- Job: join a balance's lift-off pan to its seat, centred and square, and stop the pan when it is overloaded.
- Datum: the seat's rim, on the vertical axis.
- Seat: a post 10 mm across. Its bore is 7 mm at the rim and tapers 1 in 5 on diameter for 6 mm, with 1.5 mm of free depth below. A slot 2.1 mm wide and 3.5 mm deep runs right across the rim.
- Pan: stainless 316 plate, 2.5 mm thick, with a 3.1 mm hole in the middle. Its underside is at 5 mm, and it is joined for good.
- Housing collar: 14 mm inside, 19 mm outside, top at 0.5 mm. Under overload the seat sinks, and this part must land on the collar after 1.5 mm and pass on 50 N.
- Spills must drip outside the collar. Cleaning is with water or 70% ethanol.
- 3,000 are made each year.

A taper centres the pan with no play and lets it lift straight out. This one matches the seat, from 7 mm at the rim to 5.8 mm at its end. At 1 in 5, an error of 0.01 mm in diameter moves the pan's height by only 0.05 mm.

I turn it from stainless 316, which withstands the wiping and welds to the pan. Taper, hub and spigot share one axis.

The hub is 24 mm across and its underside is at 2 mm, which leaves the 1.5 mm of travel above the collar. It overhangs the collar by 2.5 mm all round, so drips fall outside. A 50 N push spreads over the collar's 130 mm², or 0.4 MPa.

A reamed cross hole of 1.98 mm takes a pressed 2 mm pin, which lies in the seat's slot and keeps the pan square. It is centred 2 mm below the rim, so the pin stays 0.5 mm off the slot's floor and the taper does the seating.

The model, in FreeCAD:

```python
"""Pan cone. Its cross pin keeps the pan square; under overload its hub lands on the housing's collar"""

import FreeCAD as App
import Part
from FreeCAD import Vector

DECK = 89
FIT = 0.02
FLOOR_T = 2
FLOOR = DECK + FLOOR_T
PAN_T = 2.5
PAN_Z = 98.5
COLLAR_Z = FLOOR + 3
OVERLOAD, CONE_D, CONE_L, CONE_TAPER, KEY_D, KEY_Z, SPIGOT_D = 1.5, 7, 6, 1 / 5, 2, -2, 3
SEAT_H = 25.5
HUB_D = 24
CELL_Z = 10
RECEIVER_H = 58
CARRIER_Z = CELL_Z + RECEIVER_H
SEAT_TOP = CARRIER_Z + SEAT_H

CONE_END = CONE_D / 2 - CONE_L * CONE_TAPER / 2
HUB_Z = COLLAR_Z + OVERLOAD - SEAT_TOP
HUB_TOP = PAN_Z - SEAT_TOP

cone = Part.makeCone(CONE_END, (CONE_D + HUB_Z * CONE_TAPER) / 2, CONE_L + HUB_Z, Vector(0, 0, -CONE_L))
hub = Part.makeCylinder(HUB_D / 2, HUB_TOP - HUB_Z, Vector(0, 0, HUB_Z))
spigot = Part.makeCylinder(SPIGOT_D / 2, PAN_T, Vector(0, 0, HUB_TOP))
key_hole = Part.makeCylinder((KEY_D - FIT) / 2, 2 * CONE_D, Vector(-CONE_D, 0, KEY_Z), Vector(1, 0, 0))

result = cone.multiFuse([hub, spigot]).removeSplitter().cut(key_hole)
Part.show(result)
```
